A shuttle plate runs along a welded cabinet on two linear guides. Each guide needs a beam under it.

- Length between the end rails it is welded to: 1326 mm.
- It rests on two cross members, 219 and 1089 mm from one end. Its top is 50 mm above them, level with the outer rails.
- Air cylinders on either side leave a channel over 200 mm wide.
- The guide rail is 1230 mm long and centred, with 21 M5 screws at 60 mm pitch. It lies on 7 mm of levelling packing, and its screws reach 9 mm into the beam.
- Load: 400 N, anywhere along the travel. Sag below 0.5 mm.
- The inside can't be reached.
- We need 400 a year.

The height is set at 50 mm, and a square tube of 50 × 50 × 5 mm in S235 fills it. With 400 N in the middle, and no help at all from the cross members, it sags about 0.3 mm and sees about 12 MPa.

The wall is chosen for the screws. With no access for nuts, the M5 threads are cut in the tube itself: 5 mm gives six turns, where 3 mm would give fewer than four.

The beam is sawn to length and welded in first. Its 21 holes are drilled and tapped afterwards, through the levelled packing, so they line up with the guide whatever the welding has done to the frame.

CAD program (build123d, mm):

```python
"""Bed beam. The origin is the middle of the tube, with x along it and z up."""

from functools import cache
from build123d import *

LENGTH = 1430
SHEET = 2
TUBE = 50
FRAME_WALL = 5
TUBE_R = 7.5
RAIL_SCREWS = 21
RAIL_PITCH = 60
UNDER = (Align.CENTER, Align.CENTER, Align.MAX)
CUT = Mode.SUBTRACT


def drilled(places, d, depth):
    with Locations(*places):
        Cylinder(d / 2, depth, align=UNDER, mode=CUT)


BEAM_L = LENGTH - 2 * (SHEET + TUBE)
RAIL_HOLES = [(k - (RAIL_SCREWS - 1) / 2) * RAIL_PITCH for k in range(RAIL_SCREWS)]


def box_tube(plane, w, h, length, r=TUBE_R, wall=FRAME_WALL):
    with BuildSketch(plane) as section:
        RectangleRounded(w, h, r)
        RectangleRounded(w - 2 * wall, h - 2 * wall, r - wall, mode=CUT)
    extrude(section.sketch, length / 2, both=True)


@cache
def make_bed_beam():
    with BuildPart() as beam:
        box_tube(Plane.YZ, TUBE, TUBE, BEAM_L)
        drilled([Pos(x, 0, TUBE / 2) for x in RAIL_HOLES], 5, FRAME_WALL)
    return beam.part


result = make_bed_beam()
```
